A self-adjusting toggle clamp holds its force when a slider with a 9.5 mm ground bore cocks and locks on this rod, pulling it rearward with 4.4 kN while the bore's land bears at an estimated 2,000 MPa. Measured forward from the rear cross plate's front face, that plate lies from −2.66 to 0 mm and has a notch with a flat floor 9.8 mm wide, 1.5 mm above the rod's axis; the front plate lies from 56.0 to 58.7 mm, has an opening 9.9 mm wide and stands between walls 13.84 mm apart. The slider runs 22 mm between the plates, a 3 mm thick cam lands on the rod's top at 39 to 59 mm, 4.4 mm above the axis, and sweeps on past the front plate, all indoors among chips and oil mist, in 100,000 clamps a year.

The rod must carry 4.4 kN and stay hard and true where the slider bites. I cold head it from 16MnCr5, case-harden it and grind the shank to 9.47 mm, which leaves 0.03 mm of play. Tension is low: 4,400 N / 70 mm² = 63 MPa.

The head is 13.2 mm wide, so it bears on the front plate outside the opening, close to the walls, and hardly bends the plate. The last 2 mm under it stay unground at 9.71 mm, hidden inside that plate.

A flat 0.3 mm deep and 3.3 mm wide gives the cam a line to land on instead of a point. It runs on over the head, which would otherwise stand in the cam's way.

At the rear, a tongue rests on the notch's flat floor and keeps the track facing up. It stays soft, so that its end can be peened 0.8 mm wider all round behind the plate.

The model, in OpenSCAD:

```openscad
// Guide rod.

$fn = 96;

SHEET = 2.66;
FRONT_PLATE_X = -24.3;
REAR_PLATE_X = -83;
ROD_D = 9.47;
ROD_FLAT = 0.3;
TRACK_L = 19;
// the head pulls on the front plate, next to the walls
ROD_HEAD_W = 13.2;
ROD_HEAD_H = 9.8;
ROD_HEAD_L = 3.5;
ROD_HEAD_R = 2.5;
// left unground under the head
ROD_STOCK = 0.12;
RUN_OUT = 2;
TONGUE_Z = 1.5;
PEEN = 0.8;
END_PLAY = 0.5;
ROD_L = FRONT_PLATE_X - REAR_PLATE_X - SHEET;
TRACK_Z = ROD_D / 2 - ROD_FLAT;
eps = 0.01;

// Extrudes a YZ profile along X, from x on.
module along_x(x, length) {
    translate([x, 0, 0])
        rotate([90, 0, 90])
            linear_extrude(length)
                children();
}

// Along X from the rear plate's front face.
module rod_blank() {
    under_head = ROD_L + SHEET;
    difference() {
        union() {
            along_x(-SHEET - eps, under_head + SHEET + 2 * eps)
                circle(d = ROD_D);
            along_x(under_head - RUN_OUT, RUN_OUT + eps)
                circle(d = ROD_D + 2 * ROD_STOCK);
            along_x(under_head, ROD_HEAD_L)
                offset(r = ROD_HEAD_R)
                    square([ROD_HEAD_W - 2 * ROD_HEAD_R, ROD_HEAD_H - 2 * ROD_HEAD_R], center = true);
        }
        // the cam's track runs on over the head
        translate([ROD_L - TRACK_L, -10, TRACK_Z])
            cube([ROD_L, 20, 5]);
        // the tongue lies in the rear plate
        translate([END_PLAY - 10, -5, TONGUE_Z - 10])
            cube(10);
    }
}

module peened_end() {
    r = ROD_D / 2 + PEEN;
    along_x(-SHEET - PEEN, PEEN)
        offset(r = PEEN)
            offset(delta = -PEEN)
                intersection() {
                    circle(r);
                    translate([-r - 1, TONGUE_Z - PEEN])
                        square([2 * r + 2, r + 1]);
                }
}

union() {
    rod_blank();
    peened_end();
}
```
